This is the outer border of a lift-out wire shelf for a −30 °C freezer, which carries 45 kg spread evenly; 8,000 are needed a year. Measured forward from the rear uprights' face and sideways from the centreline, 1.5 mm thick clips support it at the rear, ±271 mm sideways, with ledges reaching 21 mm forward, and at the sides, 608 mm forward, with ledges from 274.5 to 295.5 mm out, where the side uprights limit the width. Two 10 mm cross rods, 566 mm long, are welded between its sides at 222 and 434 mm, each bringing up to 81 N to a side, and 27 wires of 3.5 mm, 640 mm long and 21 mm apart about the centreline, are welded on top from 8 to 648 mm. The shelf is wiped with detergent or 70 % ethanol.

The sides of this border work as beams between the rear and the side clips, 598 mm apart. Of the two rods' 2 × 81 N, the rear end takes 76 N. At the rear rod that gives 76 × 212 / 98 = 164 MPa in a round bar of 10 mm, which drawn steel wire carries.

I bend the border from one length of C10C wire. This low-carbon steel bends easily and resistance welds well to the rods and wires. The centrelines measure 576 × 636 mm. Over the wire the width is 586 mm, which leaves 2.5 mm to the upright on each side, and the rods fit exactly between the sides.

The corners have a 16 mm centreline radius. The rear bar is then straight out to 272 mm, just past the clips' outer edges at 271.75 mm.

The two ends are butt welded in the rear bar, midway between two wires, so the weld's bulge doesn't lift a wire. Powder coating follows once the whole shelf is welded.

CAD program (CadQuery, mm):

```python
"""Shelf frame.

The origin is its middle, 328 mm ahead of the rear uprights' face; x runs forward.
"""

import cadquery as cq

SHELF_W = 576
SHELF_D = 636
SHELF_ROD = 10
WIRE_PITCH = 21
radius = 16

x, y = SHELF_D / 2, SHELF_W / 2
start = -WIRE_PITCH / 2 - 0.2
end = -WIRE_PITCH / 2

path = (
    cq.Workplane("XY")
    .moveTo(-x, start)
    .lineTo(-x, -y + radius)
    .tangentArcPoint((radius, -radius))
    .lineTo(x - radius, -y)
    .tangentArcPoint((radius, radius))
    .lineTo(x, y - radius)
    .tangentArcPoint((-radius, radius))
    .lineTo(-x + radius, y)
    .tangentArcPoint((-radius, -radius))
    .lineTo(-x, end)
)

result = cq.Workplane("XZ", origin=(-x, start, 0)).circle(SHELF_ROD / 2).sweep(path)
```
